When a patrol robot docks, a floating funnel finds a nose on its rear panel, and three copper blades then slide out through that nose. Design the nose.

- The funnel fits an outline of 84 × 32 mm with 6 mm corners, 12 mm high, and first meets it up to 15 mm off centre.
- Blades: 10 × 3 mm, at -18, 0 and 18 mm from the centre, on the long axis. Drawn in, their tips lie 1 mm below the outer face.
- A 1.2 mm rubber seal lies under the nose and grips the blades. Its lips fold as they pass and need room.
- Four M4 button-head screws at (±34, ±8) mm, each with a sealing washer 7 mm wide and 1 mm thick, hold nose and seal. Nothing may stand above the outer face.
- 28 V DC, rain, -25 to 50 °C, several dockings a day.
- 120 a year.

The part must insulate, slide well against the funnel and take up little water. Acetal does this, and at 120 a year it is milled from plate without a mould.

The outer edge has a 3 mm chamfer all round, so the funnel rides up and centres instead of catching. The blade slots are 14 × 4 mm with round ends, which leaves 0.5 mm at each face of a 3 mm blade. The seal does the wiping, not the plastic. Between slots 4 mm of material remains.

On the underside each slot widens to a pocket 16 × 8 mm, 2 mm deep, where the seal's lip can fold. The pockets still leave 2 mm between neighbours.

The screw holes are 4.5 mm, with counterbores 8 mm wide and 4 mm deep. Washer and head take 3.2 mm, so they end 0.8 mm below the face.

The model, in CadQuery:

```python
"""Blade bush."""

import cadquery as cq

CHARGE_SCREWS = (68, 16)
BLADE = (10, 76, 3)
BLADE_X = (-18, 0, 18)
BUSH, BUSH_R, BUSH_SLOT, BUSH_CHAMFER, BUSH_SINK = (84, 32, 12), 6, (BLADE[0] + 4, BLADE[2] + 1), 3, (8, 4)
BUSH_RELIEF = (16, 8, 2)  # room for the seal's lip to fold
CLEAR = {2: 2.4, 3: 3.4, 4: 4.5, 5: 5.5, 6: 6.6, 8: 9}

blades = cq.Workplane("XY").pushPoints([(x, 0) for x in BLADE_X])
slots = blades.slot2D(*BUSH_SLOT).extrude(BUSH[2])
relief = blades.slot2D(*BUSH_RELIEF[:2]).extrude(BUSH_RELIEF[2])

bush = (
    cq.Workplane("XY")
    .box(*BUSH, centered=(True, True, False))
    .edges("|Z")
    .fillet(BUSH_R)
    .faces(">Z")
    .edges()
    .chamfer(BUSH_CHAMFER)
    .faces(">Z")
    .workplane(origin=(0, 0, BUSH[2]))
    .rarray(*CHARGE_SCREWS, 2, 2)
    .cboreHole(CLEAR[4], *BUSH_SINK)
    .cut(slots)
    .cut(relief)
)

result = bush
```
